Each side of a robot's upper arm has a shallow tray. One holds a belt drive, the other wiring. Both need covers, and the two trays have the same symmetrical rim.

From the rim's plane and the elbow axis:
- The rim is 236 mm long and up to 97 mm wide. It is rounded to 47.5 mm radius about the elbow axis.
- M4 threads: ±42 mm from the middle, level with the axis and 120.5 mm toward the shoulder.
- Pulleys rise 12.7 mm above the rim: one of 47 mm with its belt, on the axis, and one of 37 mm, 149 mm toward the shoulder and 5 mm to one side of the middle.
- On the other side, the wiring and its cable tie rise 11.4 mm above the rim.
- Nothing may stand more than 28 mm above the rim.
- Hands and tools will knock against it.
- Yearly: 2,400 covers for 1,200 arms.

Because the rim is symmetrical, one shape, turned half round about the arm's length, fits both sides. That means one mould for 2,400 pieces a year, which pays for itself easily.

The cover is 17 mm high with a 2.5 mm wall, so its inside stands 14.5 mm above the rim and clears the pulleys by 1.8 mm and the wiring by 3.1 mm. The 28 mm limit is far off.

PC-ABS V0 takes knocks and does not feed a fire. The side walls lean in by 24° (22° if measured from the rim's edge), so the part leaves the mould easily; a 1.6 mm upright band at the rim gives a clean line against the casting. The outer edges are rounded 3.5 mm, and the face is bevelled at the elbow end.

Four notches, open to the sides, let the screws sit low on 3.3 mm seats, so their heads do not stand out and short screws reach the threads.

CAD program (FreeCAD, mm):

```python
"""Arm cover, drawn in its place on the arm.

The origin is on the shoulder axis, in the arm's middle plane. The rim lies at y = -82 and the elbow axis at z = 250; the cover rises toward -y.
"""

import math

import FreeCAD as App
import Part
from FreeCAD import Vector

UPPER_ARM = 250
J3_AT = (0, UPPER_ARM)
DRAFT = 1
CLEAR = {2.5: 2.9, 3: 3.4, 4: 4.5, 5: 5.5, 6: 6.6}


def polar(radius, angle, at):
    return at[0] + radius * math.cos(math.radians(angle)), at[1] + radius * math.sin(math.radians(angle))


def lobes(*circles):
    """An outline that runs anticlockwise round circles (a, b, radius); a negative radius is a hollow."""
    return lambda inset=0.0: [(a, b, r - inset) for a, b, r in circles]


def slot(start, end, r):
    return lobes((*start, r), (*end, r))


def arcs(circles):
    """Start, middle and end of the arc that the outline takes on each circle."""
    ways = []
    for p, q in zip(circles, circles[1:] + circles[:1]):
        along = math.atan2(q[1] - p[1], q[0] - p[0])
        ways.append(math.degrees(along - math.acos((p[2] - q[2]) / math.dist(p[:2], q[:2]))))
    out = []
    for k, (a, b, r) in enumerate(circles):
        sweep = (ways[k] - ways[k - 1]) % 360 - (360 if r < 0 else 0)
        out.append([polar(r, ways[k - 1] + share * sweep, (a, b)) for share in (0, 0.5, 1)])
    return out


def sketch(level, outline, inset=0.0):
    bends = [[Vector(a, level, b) for a, b in arc] for arc in arcs(outline(inset))]
    lines = []
    for (start, middle, end), following in zip(bends, bends[1:] + bends[:1]):
        lines.append(Part.Arc(start, middle, end).toShape())
        lines.append(Part.LineSegment(end, following[0]).toShape())
    return Part.Wire(lines)


def taper(length, angle=DRAFT):
    return abs(length) * math.tan(math.radians(angle))


def drafted(outline, root, tip, angle=DRAFT):
    """The outline is true at the tip and grows toward the root."""
    return Part.makeLoft([sketch(root, outline, -taper(tip - root, angle)), sketch(tip, outline)], True, True)


SEAM = 82
COVER_H = 17


def tab(screw, radius):
    """A screw's boss or notch, which runs out to the rim."""
    return slot(screw[:2], polar(16, screw[2], screw[:2]), radius)


ARM_SIDE = lobes((12.5, 97.5, 36), (444.5, 180, -400), (*J3_AT, 47.5), (-444.5, 180, -400), (-12.5, 97.5, 36))
ARM_SCREWS = [(42, 129.5, 0), (42, UPPER_ARM, 0), (-42, UPPER_ARM, 180), (-42, 129.5, 180)]
LAND = 1.6  # the upright band at a cover's rim
WALL = 2.5
SIZE = 4
SEAT = 3.3  # thickness under a screw's head


def dished(rim, face, wall):
    """A side cover: a flat face on a wall that leans in."""
    lean, high = 22, COVER_H - wall
    inset = wall / math.cos(math.radians(lean))
    return Part.makeLoft([
        sketch(-SEAM, rim, inset),
        sketch(-SEAM - LAND, rim, inset + taper(LAND)),
        sketch(-SEAM - high, face, inset + taper(high, lean)),
    ], True, True)


def arm_cover_form(wall):
    top = (-SEAM - COVER_H + 1.1 * wall, UPPER_ARM + 29)
    corners = [Vector(-60, y, z) for y, z in (polar(-20, 65, top), polar(25, 65, top), (-130, 320))]
    bevel = Part.Face(Part.makePolygon(corners + corners[:1])).extrude(Vector(120, 0, 0))
    form = dished(ARM_SIDE, ARM_SIDE, wall).cut(bevel)  # the bevel at the elbow end
    faces = [face for face in form.Faces if isinstance(face.Surface, Part.Plane) and face.normalAt(0, 0).y < -0.8]
    edges = [edge for edge in form.Edges if any(edge.isSame(other) for face in faces for other in face.Edges)]
    return form.makeFillet(3.5 - wall, edges)


def solid(wall=0.0):
    """The shell's outside, or with a wall its inside."""
    notch = 1.25 * SIZE
    tip = -SEAM if wall else -SEAM - SEAT
    notches = [drafted(tab(screw, notch + 0.8 * wall), -SEAM - 40, tip, angle=2) for screw in ARM_SCREWS]
    shape = arm_cover_form(wall)
    for cutter in notches:
        shape = shape.cut(cutter)
    return shape


cover = solid().cut(solid(WALL))
for x, z, _ in ARM_SCREWS:
    cover = cover.cut(Part.makeCylinder(CLEAR[SIZE] / 2, SEAT, Vector(x, -SEAM - SEAT, z), Vector(0, 1, 0)))

result = cover.removeSplitter()
Part.show(result)
```
